A spring can on a robot's shoulder pulls through a rod that slides 195 mm. This part sits in the can's nose and keeps the rod straight. Depths are measured inward from the nose's front face.

Requirements:
- Can: a 70 mm hole, open from the front to a depth of 44 mm. The part must stay put in it without play. The can's rear is open until its lid goes on.
- Rod: 44.92 mm in diameter. It carries a piston 220 mm across, which must not touch the can, 6 mm away all round, or the lid, 3 mm away all round when the piston is fully back. The piston's rear face goes back to 463 mm depth, and its front comes forward to 218 mm.
- Two self-lubricating bronze bushes, 45 x 53 x 25 mm. Their bores are made to E7 and close to H8 when pressed into the part; from then on they must keep their size.
- One wiper, 45 x 55 x 7 mm, at the front against abrasive dust.
- The innermost spring around the part is 108 mm inside.
- 3,000 a year.

The rod's straightness depends on how far apart the bushes stand, so the guide is a long tube. It reaches 205 mm deep, 13 mm short of the piston.

The bushes span 130 mm over their outer ends. With 0.1 mm of play, the rod tilts about the middle of that span, and the piston's far end, 258 mm behind the bushes, strays about 0.1 × (258 + 65) / 130 = 0.25 mm, well inside the 3 mm that it has in the lid.

I start from thick-walled S355 tube, 76.1 mm outside and 51.1 mm inside, which needs turning only at its ends. The front 45 mm is turned to 70.09 mm for a press fit. A press fit squeezes the bore, so the front bush sits 30 mm behind that length. A 54 mm relief leads to it from the wiper's seat, so the bush can be pressed in from the front. The second bush goes in from the rear end. The tube is blackened.

The model, in CadQuery:

```python
"""Rod guide. A tube in the can's nose that holds the rod's two bushes far apart, so that the piston runs clear of the can.
Both lie behind the length that is pressed into the can, whose fit therefore leaves their bores alone.
Z runs along the rod and out of the can; the nose's front face is at z = 295, so a depth is 295 - z."""

import cadquery as cq

TIGHT = 0.022  # oversize of a press fit, on the radius; the seat in the can takes twice this
LEAD = 1  # lead-in chamfer
BALANCER = dict(front=295)
BUSH = dict(d=53, short=25)  # ISO 4379
ROD_GUIDE = dict(d=76.1, bore=51.1, seat=70, tail=90, shoulder=250, wiper=(55, 7), relief=54, set_back=30)

# Profiles of (radius, level)
GUIDE_PROFILE = [
    (ROD_GUIDE["seat"] / 2 - LEAD, BALANCER["front"]),
    (ROD_GUIDE["seat"] / 2 + 2 * TIGHT, BALANCER["front"] - 2),
    (ROD_GUIDE["seat"] / 2 + 2 * TIGHT, ROD_GUIDE["shoulder"]),
    (ROD_GUIDE["d"] / 2, ROD_GUIDE["shoulder"]),
    (ROD_GUIDE["d"] / 2, ROD_GUIDE["tail"]),
]
ROD_BUSHES = (ROD_GUIDE["shoulder"] - ROD_GUIDE["set_back"] - BUSH["short"], ROD_GUIDE["tail"])
WIPER_FLOOR = BALANCER["front"] - LEAD - ROD_GUIDE["wiper"][1]

BORE_PROFILE = [
    # rear bush
    (BUSH["d"] / 2 + LEAD, ROD_BUSHES[1]),
    (BUSH["d"] / 2, ROD_BUSHES[1] + LEAD),
    (BUSH["d"] / 2, ROD_BUSHES[1] + BUSH["short"]),
    (ROD_GUIDE["bore"] / 2, ROD_BUSHES[1] + BUSH["short"]),
    # front bush
    (ROD_GUIDE["bore"] / 2, ROD_BUSHES[0]),
    (BUSH["d"] / 2, ROD_BUSHES[0]),
    (BUSH["d"] / 2, ROD_BUSHES[0] + BUSH["short"] - (ROD_GUIDE["relief"] - BUSH["d"]) / 2),
    # relief
    (ROD_GUIDE["relief"] / 2, ROD_BUSHES[0] + BUSH["short"]),
    (ROD_GUIDE["relief"] / 2, WIPER_FLOOR),
    # wiper
    (ROD_GUIDE["wiper"][0] / 2, WIPER_FLOOR),
    (ROD_GUIDE["wiper"][0] / 2, BALANCER["front"] - LEAD),
    (ROD_GUIDE["wiper"][0] / 2 + LEAD, BALANCER["front"]),
]

result = (
    cq.Workplane("XZ")
    .polyline(GUIDE_PROFILE + BORE_PROFILE)
    .close()
    .revolve(360, (0, 0, 0), (0, 1, 0))
)
```
